Either side of a router's travelling bridge needs an upright between its base and its beam, 407 apart; 120 a year.

Datum: middle of the inner face, at the base. "Out" is away from the table.

- Joining angles inside, at front and back, have outer faces 138 apart. Each can draw back by 1.5 on its slot while the upright goes over it. M8 screws go through at 56 out, 27 from base and beam.
- Two gussets meet the inner face: M8 at ±34, 72 and 108 below the beam.
- A bracket meets the front: M8 at 63 out, 65 and 95 up.
- A sign on the inner face: M5 at ±55, 184 and 226 up.
- An outer cover, 136 wide: M5 at ±56, 52 from each end.
- Five cables rise inside the right upright, 46 out, and are laid once the bridge stands.
- The beam ends 111 out.
- Load: 900 N of weight; 400 N at the cutter adds 200 N sideways, or up to 360 N fore and aft.

Cables have to be laid and nuts held inside the upright once the bridge stands, which a closed tube doesn't allow. So the upright is a channel that opens outward, laser-cut and folded from 5 mm steel.

It is 148 deep, which puts its inner walls 138 apart against the joining angles, and 100 wide, 11 inside the beam's end. The edges turn in by 30 at front and back. These returns take the cover's M5 threads and raise the sideways I from about 1.7 to 2.6 million mm4. An opening of 88 remains.

Bending is small: 200 N sideways gives 200 x 407³ / (12 x 210,000 x 2.6 million) = 0.002 mm. Fore and aft the top can tilt with the beam, but I is 6.7 million mm4: 360 N gives 360 x 407³ / (3 x 210,000 x 6.7 million) = 0.006 mm. The joints matter more, and the 5 mm wall serves the M8 screws and the M5 threads.

Front and back walls are drilled alike, so one part stands on either side of the machine. Some holes stay empty. The one of 14 in the inner face, 134 up, is a spare that no cable or screw uses.

The part in FreeCAD (millimetres):

```python
"""Upright. A lipped channel, open to the outside; x runs fore and aft, y up, z outward."""

import FreeCAD as App
import Part
from FreeCAD import Vector

UP = (0, 0, 1)
DOWN = (0, 0, -1)
BOTH = (-1, 1)
CLEAR = {3: 3.4, 4: 4.5, 5: 5.5, 6: 6.6, 8: 9, 12: 13.5}
FRAME_T = 5
CROSS_T = 6
GUIDE_H = 30
PAD_T = 3
RUNNER = (80, 80, 6, 8)
RUNNER_Z = 117
RUNNER_TOP = RUNNER_Z + RUNNER[1] / 2
CROSS_Z = RUNNER_TOP + PAD_T + GUIDE_H  # underside of the bridge's base, from the floor
CROSS_TOP = CROSS_Z + CROSS_T
POST_X = 339
POST_W = 100
POST_D = 148
POST_RETURN = 30
BEAM_Z = 603
POST_H = BEAM_Z - CROSS_TOP
POST_SCREW_X, POST_HOLE_X, POST_SCREW_Z, POST_PORT_Z = 395, 375, 27, 330
SIDE_SCREW_Y = 56
SIDE_SCREW_Z = 52
SIGN_Z = 401
SIGN_SCREWS = [(a * 55, b * 21) for a in BOTH for b in BOTH]
TAB_SLOT = 27
FOOT_BRACKET_X = 429
POST_LEG = (45, 110, (65, 95))
GUSSET_Y, GUSSET_LEG = 61, (30, 124, (72, 108))


def drill(d, depth, way, spots):
    """Holes that start at the spots and run along way. One of a screw's own diameter is tapped."""
    return [Part.makeCylinder(d / 2, depth, Vector(*spot), Vector(*way)) for spot in spots]


def bend_radius(t):
    return t if t < 6 else 8


def rounded_bar(inset, radius):
    """The post's full section, drawn in by inset, with its four long edges rounded."""
    bar = Part.makeBox(POST_D - 2 * inset, POST_H, POST_W - 2 * inset, Vector(inset - POST_D / 2, 0, inset))
    return bar.makeFillet(radius, [e for e in bar.Edges if e.BoundBox.YLength > POST_H / 2])


t = FRAME_T
post = rounded_bar(0, bend_radius(t) + t).cut(rounded_bar(t, bend_radius(t)))
# the opening between the lips
gap = POST_D - 2 * POST_RETURN
post = post.cut(Part.makeBox(gap, POST_H, POST_W, Vector(-gap / 2, 0, POST_W / 2)))

holes = []
for s in BOTH:
    x, inward = s * POST_D / 2, (-s, 0, 0)
    holes += drill(CLEAR[8], t, inward, [(x, y, z - POST_X) for y in (POST_SCREW_Z, POST_H - POST_SCREW_Z) for z in (POST_SCREW_X, POST_HOLE_X)])
    holes += drill(CLEAR[8], t, inward, [(x, y, FOOT_BRACKET_X - TAB_SLOT - POST_X) for y in POST_LEG[2]])
holes += drill(CLEAR[8], t, UP, [(s * (GUSSET_Y - TAB_SLOT), POST_H - y, 0) for s in BOTH for y in GUSSET_LEG[2]])
holes += drill(5, t, UP, [(x, SIGN_Z - CROSS_TOP + y, 0) for x, y in SIGN_SCREWS])
holes += drill(14, t, UP, [(0, POST_PORT_Z - CROSS_TOP, 0)])
holes += drill(5, t, DOWN, [(s * SIDE_SCREW_Y, y, POST_W) for s in BOTH for y in (SIDE_SCREW_Z, POST_H - SIDE_SCREW_Z)])

result = post.cut(holes)
Part.show(result)
```
